- Deck of a vacuum gripper: it carries the air equipment and lies between the robot's adapter and the gripper's frame. Datum: the centre, X and Y.
- Adapter, above: four M10 screws on a 64 mm circle at 45°; two 10 mm pins, a round one at Y 32 and a diamond pin at Y −32, standing 10 mm out.
- Frame, below: an 84 × 264 mm bar, 56 mm thick, long side along Y; M8 screws from above at X ±25, Y ±108, which also carry the rails under the bar, with the suction head and the cartons.
- Load: 180 kg at most, gripper included.
- Two ejectors hang below, each 100 × 264 mm and 1.1 kg, centred at X ±98; M8 screws from above at Y ±105.
- Two valves stand on top at X ±95, M5 screws at Y ±85, with 4 mm feet.
- A hose post stands at Y −72, M5 screws at X ±30.
- The screws for the valves must not touch the ejectors.
- 400 a year; weight counts against the payload.

The main load hangs on the four M8 heads on top of the plate: at rest and centred, 180 × 9.81 / 4 = 440 N each, or 6 MPa under a 13 mm head on a 9 mm hole. Hard stops and cartons off centre can bring several times that on one head, but even ten times, 64 MPa, is only about a quarter of the alloy's yield strength. The 56 mm bar right below takes the load from there to the adapter's screws, so the plate is only pressed at these places. In bending it carries little more than a few kilograms of equipment. A flat 6061-T6 plate is enough.

At 300 × 264 mm it just covers the ejectors, which reach X ±148, and matches the bar's length. It weighs about 2 kg. The thickness is 10 mm, which suits the valves: M5 × 12 screws through 4 mm feet go 8 mm into the thread and stop short of the ejectors.

The locating pins need room at their ends. They stand 10 mm out, as much as the plate is thick: on a bar without holes for them, a plate rolled 0.3 mm thin would leave the bar clamped on the pins, 0.3 mm off the plate. So the bar's designer is asked for two 12 mm holes right through it, at X 0 and Y ±32, drilled along with its screw holes. They leave 1 mm all round the pins, while the bar can shift only 0.5 mm on its M10 screws in 11 mm holes. The bar doesn't have these holes yet, and the gripper must not be made without them. Once they are in, the pins can stay as they are, and the plate's thickness no longer matters to them.

Laser cutting gives the outline and the twelve clearance holes in one operation. Only the holes that need accuracy or thread are made afterwards in a jig: two reamed 10 mm pin holes and six M5 threads. The plate is tumbled to take off the cut edges, and anodised with the pin holes plugged, as the layer would close them by about 0.01 mm.

The part in CadQuery (millimetres):

```python
"""Gripper plate."""

import cadquery as cq

DOWEL = (10, 20)
CLEAR = {3: 3.2, 4: 4.5, 5: 5.5, 6: 6.6, 8: 9, 10: 11, 12: 13.5, 16: 17.5}

COVER_CORNER = 10

GRIPPER_PLATE = (300, 264)
GRIPPER_PLATE_THICK = 10
RAIL_Y = 108
EJECTOR_X = 98
VALVE_X = 95
POST_Y = -72
POST_SCREWS = 60
NECK_PCD = 64
SCREW = 5

blank = (
    cq.Workplane("XY")
    .box(*GRIPPER_PLATE, GRIPPER_PLATE_THICK, centered=(True, True, False))
    .edges("|Z")
    .fillet(COVER_CORNER)
)

result = (
    blank.faces(">Z")
    .workplane(origin=(0, 0, GRIPPER_PLATE_THICK))
    # neck screws
    .polarArray(NECK_PCD / 2, 45, 360, 4)
    .hole(CLEAR[10])
    # rail screws
    .rarray(50, 2 * RAIL_Y, 2, 2)
    .hole(CLEAR[8])
    # ejector screws
    .rarray(2 * EJECTOR_X, 210, 2, 2)
    .hole(CLEAR[8])
    # valve screws
    .rarray(2 * VALVE_X, 170, 2, 2)
    .hole(SCREW)
    # hose post screws
    .pushPoints([(-POST_SCREWS / 2, POST_Y), (POST_SCREWS / 2, POST_Y)])
    .hole(SCREW)
    # dowel holes
    .pushPoints([(0, NECK_PCD / 2), (0, -NECK_PCD / 2)])
    .hole(DOWEL[0])
)
```
